A drone's satellite receiver needs a clear view of the sky, and the only free place is beside a frame bar at the rear.
- Bar: a level metal strip on edge, 3 mm thick and 10 mm high, without holes. None may be drilled, since it carries landing loads.
- Module: 18 x 18 mm, 6 mm high, 7 g, stuck down with double-sided tape, patch aerial upward.
- It lies ahead of the bar, and its top must stand above the bar and the holder.
- It must come off with one hand tool and stay put under steady rotor vibration.
- Needed: 150 a year.

Since the bar may not be drilled, I straddle it and close the saddle underneath. Two legs hang down either side of a 3.04 mm slot, and one 2.2 mm tapping screw crosses below the bar. Its axis is 11.4 mm under the bar's top edge, so the screw passes about 0.3 mm beneath the metal and the holder cannot lift off.

The rear leg is 2 mm thick with a 2.4 mm clearance hole. The front leg is 5 mm thick, with a 1.8 mm pilot hole, because the screw cuts its thread there.

A shelf 2 mm thick and 18 mm wide runs forward from the saddle, 3.5 mm below the bar's top. The 6 mm module then stands 2.5 mm above the bar, and the saddle's bridge only 2 mm.

I print it in PETG, standing on one end. The layers then run along the legs and the shelf, and the screw's pull does not peel them apart.

The part in FreeCAD (millimetres):

```python
"""Satellite holder. Straddles the rear brace, with a shelf ahead of it."""

import math
import FreeCAD as App
import Part
from FreeCAD import Vector

TAPPING_CLEAR, TAPPING_PILOT = 2.4, 1.8
THIN = 2
PLATE = 3
BAR_H = 10
SADDLE_W, SADDLE_SCREW, SHELF_DROP, SHELF_L = 7, -BAR_H - 1.4, 3.5, 22


def rounded(*corners):
    """A flat face through corners (x, z) or (x, z, radius)."""
    points, runs = [Vector(c[0], 0, c[1]) for c in corners], []
    for k, (corner, p) in enumerate(zip(corners, points)):
        radius = corner[2] if len(corner) > 2 else 0
        if not radius:
            runs.append((p,))
            continue
        back = (points[k - 1] - p).normalize()
        on = (points[(k + 1) % len(points)] - p).normalize()
        half = back.getAngle(on) / 2
        leg = radius / math.tan(half)
        middle = (back + on).normalize() * (radius / math.sin(half) - radius)
        runs.append((p + back * leg, p + middle, p + on * leg))
    edges = []
    for run, following in zip(runs, runs[1:] + runs[:1]):
        if len(run) == 3:
            edges.append(Part.Arc(*run).toShape())
        if (run[-1] - following[0]).Length > 1e-6:
            edges.append(Part.makeLine(run[-1], following[0]))
    return Part.Face(Part.Wire(edges))


inner, outer, low = PLATE / 2 + 0.02, SADDLE_W / 2, SADDLE_SCREW - 3.5
profile = rounded((inner, 0), (inner, low), (outer, low, 0.5), (outer, THIN, 1), (-outer, THIN, 1), (-outer, -SHELF_DROP), (-SHELF_L, -SHELF_DROP, 0.5),
                  (-SHELF_L, -SHELF_DROP - THIN, 0.5), (-outer - 3, -SHELF_DROP - THIN, 2), (-outer - 3, low, 0.5), (-inner, low), (-inner, 0))
holder = profile.translated(Vector(0, -9, 0)).extrude(Vector(0, 18, 0))

screw = Vector(0, 0, SADDLE_SCREW)
holder = holder.cut(Part.makeCylinder(TAPPING_PILOT / 2, SADDLE_W, screw, Vector(-1, 0, 0)))
holder = holder.cut(Part.makeCylinder(TAPPING_CLEAR / 2, SADDLE_W, screw, Vector(1, 0, 0)))

result = holder
Part.show(result)
```
